Side plate of a rack carrier's welded frame; one pattern serves both sides, 400 a year, indoors. Coordinates are (aft of load axis, above floor), mm.

- Base plate: top at 33, 30 mm slots at −200 and 180. Cross walls end at −295 and 274.
- Top at 180: M5 posts at ±60 and ±260, M4 at −100.
- Bearing caps, 46 spigot, four screws on 62 at 45°: (−91.3, 85) M5; (228.7, 85) M6. The rear cap carries 3 kN, 55 mm outboard.
- Wheel motor, 80 square at (0, 90), plug up to 142, passes through and moves 8 up or down.
- M8x1 switches: (194, 151.5), (263.5, 151.5).
- Lug tab 20 x 10: (−93.5, 136).
- Drivers, M4: −252 and −171, at 60 and 172.
- Screwdriver access: four screws on 120 at 45° round (−226, 100); crank-pin washer, 30 across, at (−255.7, 95.8).
- Cables cross near (95, 146).

The rear cap sets the thickness. Its 3 kN acts 60 mm from the wall's middle and bends it with 180 N·m. Taking 150 mm of wall less the 46 mm bore, 10 mm plate sees about 104 MPa; 6 mm would see 279 MPa.

S355 plate is laser-cut, because nearly everything here is a hole in one plane. The two cap seats are then bored in one set-up, which keeps the shafts parallel. The face threads go right through, and both cap seats have a 0.5 mm lead-in on each face, so the plate works on either side. The caps enter from outside: a lead-in on one face only would lie inside on the right wall, and its caps would meet a sharp edge.

The motor window is 100 mm wide and open at the floor, with its top at 152 mm. That clears the plug at 142 mm plus 8 mm of travel and leaves a 28 mm strip above. Two tabs find the base plate's slots for welding.

A 50 x 80 mm opening behind one driver also reaches the first gearmotor screw. Three 14 mm holes reach the others, and a 44 mm hole passes the crank pin's washer. Cables cross through a 60 x 38 mm opening with round corners.

The model, in CadQuery:

```python
"""Side wall."""

import math
import cadquery as cq

SIDES = (-1, 1)  # toward the front or the floor, then toward the rear or the top
PITCH = {3: 0.5, 4: 0.7, 5: 0.8, 6: 1.0, 8: 1.25, 10: 1.5, 12: 1.75}
CORE = {3: 2.5, 4: 3.3, 5: 4.2, 6: 5, 8: 6.8, 10: 8.5, 12: 10.2}
LEAD_IN = 0.5
EDGE_THREAD = 11
BASE_Z = 27
COVER_SCREW_Y = (60, 260)
BASE_T = 6
WALL_T = 10
WALL_TOP = 180
FRONT_WALL_Y = -285
REAR_WALL_Y = 264
FLOOR_Z = BASE_Z + BASE_T
TAB_W = 30
TAB_H = 5
TAB_PLAY = 0.3
SIDE_TAB_Y = (-200, 180)
MOTOR_WINDOW = (100, 152)  # width and lintel; it is open down to the floor
SEAT_D = 46
FLANGE_PCD = 62
SIDE_ROCK = 2
ROCKER_TOE = (-92, 105)
BUFFER_D = 25
BUFFER_H = 15
BUFFER_EDGE = 1
BUFFER_Y = -75
SPRING_Y = -112
STOP_LUG_TAB = 20
STROKE = 60
ARM = 75
SHAFT_Z = 85
LUG_Y = 160
SWING = math.degrees(math.asin(STROKE / 2 / ARM))
SHAFT_Y = [way * LUG_Y + ARM * math.cos(math.radians(SWING)) for way in SIDES]
LIFT_Y = -226
LIFT_Z = 100
LIFT_PCD = 120
KEY_HOLE = 14
THROW = 30
ROD_L = 110
DRIVE_ARM = 74
DRIVE_ANGLE = 120
SWITCH_LEAD = 4
DRIVER, DRIVER_Y, DRIVER_Z = (100, 76, 32, 112), (-252, -171), 116
CLIP_POST_Y = -100


def polar(r, angle, centre=(0, 0)):
    return centre[0] + r * math.cos(math.radians(angle)), centre[1] + r * math.sin(math.radians(angle))


def ring_of(pcd, count, start=0, centre=(0, 0)):
    return [polar(pcd / 2, start + 360 * k / count, centre) for k in range(count)]


def crank_angle(swing):
    """Where the lift crank points while the rock shafts stand at that angle."""
    y, z = polar(DRIVE_ARM, DRIVE_ANGLE + swing, (SHAFT_Y[0] - LIFT_Y, SHAFT_Z - LIFT_Z))
    reach = math.hypot(y, z)
    return math.degrees(math.atan2(z, y) + math.acos((reach ** 2 + THROW ** 2 - ROD_L ** 2) / (2 * reach * THROW)))


CRANK_PIN = polar(THROW, crank_angle(SWING), (LIFT_Y, LIFT_Z))
LIFT_SWITCHES = [polar(ARM, 90 - way * (SWING + SWITCH_LEAD), (SHAFT_Y[1], SHAFT_Z)) for way in SIDES]
PIVOT_Y = SHAFT_Y[1]
TOE_GAP = round((PIVOT_Y - BUFFER_Y + BUFFER_D / 2 - BUFFER_EDGE) * math.tan(math.radians(SIDE_ROCK)), 1)
STOP_LUG_Y = (BUFFER_Y + SPRING_Y) / 2
STOP_LUG_Z = ROCKER_TOE[1] + TOE_GAP + BUFFER_H
LIFT_SCREWS = ring_of(LIFT_PCD, 4, 45, (LIFT_Y, LIFT_Z))
WALL_SEATS = [(y, SHAFT_Z) for y in SHAFT_Y]
DRIVER_SCREWS = [(y, DRIVER_Z + way * DRIVER[3] / 2) for y in DRIVER_Y for way in SIDES]


def tapped(places, size, depth):
    """Blind threads in the top edge of the wall, drilled three pitches deeper."""
    spots = [(u, 0) for u in places]
    top_edge = (0, WALL_TOP, WALL_T / 2)
    thread = cq.Workplane("XZ", origin=top_edge).pushPoints(spots).circle(size / 2).extrude(depth)
    core = cq.Workplane("XZ", origin=top_edge).pushPoints(spots).circle(CORE[size] / 2).extrude(depth + 3 * PITCH[size])
    return thread.union(core)


def holes(body, spots, d):
    """Round holes through the wall."""
    return body.pushPoints(spots).circle(d / 2).cutBlind(WALL_T)


def window(w, h, r, centre=(0, 0)):
    """A block with rounded corners, to be cut from the wall."""
    return (
        cq.Workplane("XY")
        .box(w, h, WALL_T, centered=(True, True, False))
        .edges("|Z")
        .fillet(r)
        .translate((centre[0], centre[1], 0))
    )


width, lintel = MOTOR_WINDOW
wall = (
    cq.Workplane("XY")
    .box(REAR_WALL_Y - FRONT_WALL_Y + 2 * WALL_T, WALL_TOP - FLOOR_Z, WALL_T, centered=False)
    .translate((FRONT_WALL_Y - WALL_T, FLOOR_Z, 0))
    # tabs under the wall, which find its place in the base plate
    .pushPoints([(u, FLOOR_Z - TAB_H / 2) for u in SIDE_TAB_Y])
    .rect(TAB_W, TAB_H)
    .extrude(WALL_T)
    .cut(window(width, 2 * lintel, 6))
    .pushPoints([(STOP_LUG_Y, STOP_LUG_Z + WALL_T / 2)])
    .rect(STOP_LUG_TAB + TAB_PLAY, WALL_T + TAB_PLAY)
    .cutBlind(WALL_T)
    .cut(window(60, 38, 12, (95, 146)))  # cable way
    .cut(window(50, 80, 12, (DRIVER_Y[1], DRIVER_Z)))
)
wall = holes(wall, [CRANK_PIN], 44)  # way in for the crank pin's washer and screw
wall = holes(wall, LIFT_SCREWS[1:], KEY_HOLE)  # with the window, the way in for the lift reducer's screws
wall = holes(wall, WALL_SEATS, SEAT_D)
for seat, size in zip(WALL_SEATS, (5, 6)):
    wall = holes(wall, ring_of(FLANGE_PCD, 4, 45, seat), size)
wall = holes(wall, DRIVER_SCREWS, 4)
wall = holes(wall, LIFT_SWITCHES, 8)  # M8 x 1

# on both faces, as either may lie outside
wall = wall.edges("%CIRCLE").edges(cq.selectors.RadiusNthSelector(-1)).chamfer(LEAD_IN)

wall = wall.cut(tapped([way * y for y in COVER_SCREW_Y for way in SIDES], 5, EDGE_THREAD))
wall = wall.cut(tapped([CLIP_POST_Y], 4, EDGE_THREAD))

result = wall
```
